The gear case of a stone saw needs a rear wall that also carries the belt-driven shaft. Measure from the case's joint face and the shaft's axis. The rim is 272 mm wide and reaches 136 above the axis and 310 below, with corner radii of 80 and 25.

A taper roller bearing, 130 mm outside, has its back at 55 mm with a 1 mm shim behind it; its cage needs a space 116 across and 7 deep beyond. The load there is about 24 kN. A seal, 110 outside and 12 wide, runs on an 85 mm sleeve. The pulley's hub starts at 81 mm, inside a rim 410 across. Oil thrown up by the gears must reach the bearing's outer end. Wet outside; 100 a year.

The bearing should stand as near the belts as it can, so the wall grows a boss that reaches into the pulley. It ends at 78 mm, 3 short of the hub. Plate, boss and oil funnel are one shape in grey iron, sand cast; the funnel opens at the joint face, so it needs no core.

The plate is 20 mm thick. The boss is 164 mm across at its root, which leaves 5 mm of iron over the oil hole. The funnel in the inner face, up to 100 mm wide, catches oil running down. It is 10 mm deep, and the bearing's outer ring is 31 wide and starts 24 mm in. A level way along the top of the bore would have no floor over the 14 mm between them: the oil would drop into the open bore, and the bearing's outer end would run dry. So a closed 10 mm hole takes the oil on. It starts in the funnel's back wall, 75 mm above the axis, slopes down at 15° and meets the bore 28 mm in, where the ring already covers it. It runs on to 62 mm from the joint face, past the shim, and opens into the cage's space. An end mill starts it, since the wall is askew to the drill, and it is drilled before the seat is bored. The funnel's foot is 71 mm above the axis; at 68 it would lie below the hole's mouth, and the oil would run back out.

Joint face, bearing seat and seal seat are cut in one set-up, and both seats are ground in one holding, so the seal runs true to the shaft. The seal is pressed in from outside, where a sharp mouth would shave its rubber, so its seat opens with a lead-in 1 mm long at 20°; the seal sits just behind it. Thirteen M8 screws and two dowels hold the rim, which is milled under their heads. It closes metal to metal with sealant, so the shim alone sets the end play.

The model, in build123d:

```python
"""Gear cover. It lies on the case with flange sealant, metal to metal, so that the shim behind its cup keeps the input shaft's end play.
The origin is on the joint face and on the spindle's axis, 160 below the input shaft's; x points up and z outward."""

import math
from collections import namedtuple
from functools import cache
from build123d import *

CUP_PRESS = 0.03
SHIM_T = 1
STOCK = 2  # on each cast face that is milled or turned
DRAFT, POCKET_DRAFT = 1, 2
CLEARANCE = {5: 5.5, 6: 6.6, 8: 9, 10: 11, 12: 13.5, 16: 17.5, 20: 22, 24: 26}  # ISO 273 medium
COUNTERBORE = {8: 15, 10: 18, 12: 20, 16: 26, 20: 33}  # for ISO 4762 heads
DOWN = (0, 0, -1)
SIDES = (-1, 1)
BEAM_L = 6000
HOUSING_Y = (-515, 472)
INPUT_BEARING = (75, 130, 41, 41, 31)
CAGE_ROOM_D = 116
CAGE_ROOM_L = 7
INPUT_CUP_SEAT = INPUT_BEARING[1] - CUP_PRESS
INPUT_SEAL = (85, 110, 12)
SEAL_LEAD, SEAL_LEAD_ANGLE = 1, math.radians(20)  # at the seat's outer mouth, so that the seal's rubber isn't shaved
GEAR_MODULE = 5
GEAR_TEETH = (21, 43)
GEAR_CENTRES = GEAR_MODULE * sum(GEAR_TEETH) / 2
CASE_R, CASE_SUMP, CASE_CORNERS, CASE_L = 136, 150, (25, 80), 145  # a box: half its width, its depth below the spindle, and the radii of its lower and upper corners
OIL_HOLE_D, OIL_HOLE_UP, OIL_HOLE_SLOPE, OIL_HOLE_END = 10, 75, math.radians(15), 62  # its height above the input shaft in the funnel's back wall, and its end from the joint face
OIL_CATCH_FOOT, OIL_CATCH_W, OIL_CATCH_H = 71, (16, 100), 38  # the funnel's foot above the input shaft, its widths at foot and top, and its height
COVER_SCREW_EDGE = 9
COVER_T = 20
COVER_BOSS_D = 164
COVER_L = 78
COVER_Y, COVER_SEAT_EDGE = HOUSING_Y[1] + CASE_L, 0.5
INPUT_CUP_Y = (488, 672)
Drilled = namedtuple("Drilled", "kind at along d depth through sunk pitch")
BASE = (Align.CENTER, Align.CENTER, Align.MIN)


def passing(points, along, thread, depth, sunk=0):
    """Clearance holes for screws; sunk: the depth of their counterbores."""
    return [Drilled("plain", p, along, CLEARANCE[thread], depth, True, sunk, thread) for p in points]


def reamed(points, along, d, depth, through=False):
    return [Drilled("reamed", p, along, d, depth, through, 0, 0) for p in points]


def drill_size(hole):
    """Diameter and depth of the drill that goes first."""
    if hole.kind == "tapped":
        return round(hole.d - hole.pitch + 0.01, 1), hole.depth + (1 if hole.through else 2 * hole.pitch)
    if hole.kind == "reamed":
        return hole.d - 0.25, hole.depth + hole.through
    return hole.d, hole.depth + hole.through


@cache
def hole_shape(hole):
    core, deep = drill_size(hole)
    top, r = (hole.depth + 3 * hole.through), hole.d / 2
    mouth = [(0, -1), (COUNTERBORE[hole.pitch] / 2, -1), (COUNTERBORE[hole.pitch] / 2, hole.sunk), (r, hole.sunk)] if hole.sunk else [(0, -1), (r, -1)]
    drilled = [(core / 2, z) for z in sorted({top, deep})] if core != hole.d else []
    end = [(0, top)] if hole.through else [*drilled, (0, deep + 0.3 * core)]
    return Solid.revolve(Face(Wire.make_polygon([(x, 0, z) for x, z in (*mouth, (r, top), *end)])), 360, Axis.Z)


def drill(*lists):
    """Cuts these holes in the part that is being built."""
    add([hole_shape(h._replace(at=None, along=None)).moved(Plane(h.at, z_dir=h.along).location) for holes in lists for h in holes], mode=Mode.SUBTRACT)


def block(xs, ys, zs, mode=Mode.ADD):
    (x0, x1), (y0, y1), (z0, z1) = sorted(xs), sorted(ys), sorted(zs)
    with Locations((x0, y0, z0)):
        Box(x1 - x0, y1 - y0, z1 - z0, align=Align.MIN, mode=mode)


def rod(d, z0, z1, at=(0, 0), mode=Mode.ADD):
    with Locations((*at, min(z0, z1))):
        Cylinder(d / 2, abs(z1 - z0), align=BASE, mode=mode)


def about(size, middle=0):
    return middle - size / 2, middle + size / 2


def row_of(count, pitch, middle=0):
    return [middle + (k - (count - 1) / 2) * pitch for k in range(count)]


def turned(profile):
    """A round piece from its half section, (radius, z)."""
    with BuildPart() as piece:
        with BuildSketch(Plane.XZ):
            Polygon(*profile, align=None)
        revolve(axis=Axis.Z)
    return piece.part


INPUT_AT, CASE_TOP = (GEAR_CENTRES, 0), GEAR_CENTRES + CASE_R
COVER_SCREW_Y, CORNER_REACH = CASE_R - COVER_SCREW_EDGE, (CASE_CORNERS[1] - COVER_SCREW_EDGE) * math.cos(math.radians(45))
COVER_POINTS = [(CASE_TOP - COVER_SCREW_EDGE, 0), *((x, s * y) for s in SIDES for x, y in (
    (COVER_SCREW_EDGE - CASE_SUMP, CASE_R / 3), *((x, COVER_SCREW_Y) for x in row_of(4, 90, 25)), (CASE_TOP - CASE_CORNERS[1] + CORNER_REACH, CASE_R - CASE_CORNERS[1] + CORNER_REACH)))]
COVER_DOWEL_POINTS = [(GEAR_CENTRES - 45, s * COVER_SCREW_Y) for s in SIDES]
# The drill passes through the funnel; its hole meets the bore only under the cup, and opens into the cage's room behind it.
OIL_HOLE = [Drilled("plain", (GEAR_CENTRES + OIL_HOLE_UP + COVER_T / 2 * math.tan(OIL_HOLE_SLOPE), 0, 0), (-math.sin(OIL_HOLE_SLOPE), 0, math.cos(OIL_HOLE_SLOPE)),
                    OIL_HOLE_D, OIL_HOLE_END / math.cos(OIL_HOLE_SLOPE), False, 0, 0)]
COVER_SCREW_HOLES = passing([(*p, COVER_T) for p in COVER_POINTS], DOWN, 8, COVER_T)
COVER_DOWELS = reamed([(*p, COVER_T) for p in COVER_DOWEL_POINTS], DOWN, 8, COVER_T, True)
COVER_POCKET = (0, INPUT_CUP_Y[1] + SHIM_T - COVER_Y, INPUT_CUP_Y[1] + SHIM_T - COVER_Y + CAGE_ROOM_L)


def case_outline(inset=0):
    with BuildSketch() as outline:
        with Locations((inset - CASE_SUMP, 0)):
            Rectangle(CASE_SUMP + CASE_TOP - 2 * inset, 2 * (CASE_R - inset), align=(Align.MIN, Align.CENTER))
        for end, radius in zip((0, -1), CASE_CORNERS):
            fillet(outline.vertices().group_by(Axis.X)[end], radius - inset)
    return outline.sketch


def oil_catch(z, depth):
    """The sand of a cast funnel over an input bearing."""
    low, high = GEAR_CENTRES + OIL_CATCH_FOOT, GEAR_CENTRES + OIL_CATCH_FOOT + OIL_CATCH_H
    foot, top = (width / 2 for width in OIL_CATCH_W)
    with BuildPart() as sand:
        with BuildSketch(Plane.XY.offset(z)) as funnel:
            Polygon((low, -foot), (high, -top), (high, top), (low, foot), align=None)
            fillet(funnel.vertices(), 4)
        extrude(amount=depth, taper=POCKET_DRAFT)
    return sand.part


def cut_input_seat(mouth, shoulder, end):
    rod(INPUT_CUP_SEAT, mouth, shoulder, INPUT_AT, Mode.SUBTRACT)
    rod(CAGE_ROOM_D, shoulder, end, INPUT_AT, Mode.SUBTRACT)
    r, way = INPUT_CUP_SEAT / 2, math.copysign(1, shoulder - mouth)
    add(Pos(*INPUT_AT) * turned([(0, mouth), (r + 1, mouth), (r, mouth + way), (0, mouth + way)]), mode=Mode.SUBTRACT)


def cover_seat_stock():
    """A band along the cover's rim, which is milled off so that the screws' heads bear on a cut face."""
    with BuildPart() as band:
        extrude(Pos(0, 0, COVER_T) * case_outline(COVER_SEAT_EDGE), amount=STOCK, taper=DRAFT)
        extrude(Pos(0, 0, COVER_T) * case_outline(2 * COVER_SCREW_EDGE - COVER_SEAT_EDGE), amount=STOCK, taper=-DRAFT, mode=Mode.SUBTRACT)
    return band.part


def cover_casting():
    with BuildPart() as cover:
        extrude(Pos(0, 0, -STOCK) * case_outline(), amount=COVER_T + STOCK, taper=DRAFT)
        with BuildSketch(Plane.XY.offset(COVER_T)):
            with Locations(INPUT_AT):
                Circle(COVER_BOSS_D / 2)
        extrude(amount=COVER_L - COVER_T, taper=POCKET_DRAFT)
        fillet(cover.edges().filter_by(GeomType.CIRCLE).filter_by(lambda e: abs(e.radius - COVER_BOSS_D / 2) < 0.01), 5)
        add(cover_seat_stock())
        add(oil_catch(-STOCK, COVER_T / 2 + STOCK), mode=Mode.SUBTRACT)
        with Locations((*INPUT_AT, -STOCK)):
            Cone(INPUT_SEAL[1] / 2 - 2 * STOCK, INPUT_SEAL[1] / 2 - STOCK, COVER_L + STOCK, align=BASE, mode=Mode.SUBTRACT)
    return cover.part


with BuildPart() as cover:
    add(cover_casting())
    block(about(BEAM_L), about(BEAM_L), (0, 2 * COVER_L), Mode.INTERSECT)
    add(cover_seat_stock(), mode=Mode.SUBTRACT)
    cut_input_seat(*COVER_POCKET)
    rod(INPUT_SEAL[1], 0, COVER_L, INPUT_AT, Mode.SUBTRACT)
    with Locations((*INPUT_AT, COVER_L - SEAL_LEAD)):
        Cone(INPUT_SEAL[1] / 2, INPUT_SEAL[1] / 2 + SEAL_LEAD * math.tan(SEAL_LEAD_ANGLE), SEAL_LEAD, align=BASE, mode=Mode.SUBTRACT)
    drill(COVER_SCREW_HOLES, COVER_DOWELS, OIL_HOLE)

result = cover.part
```
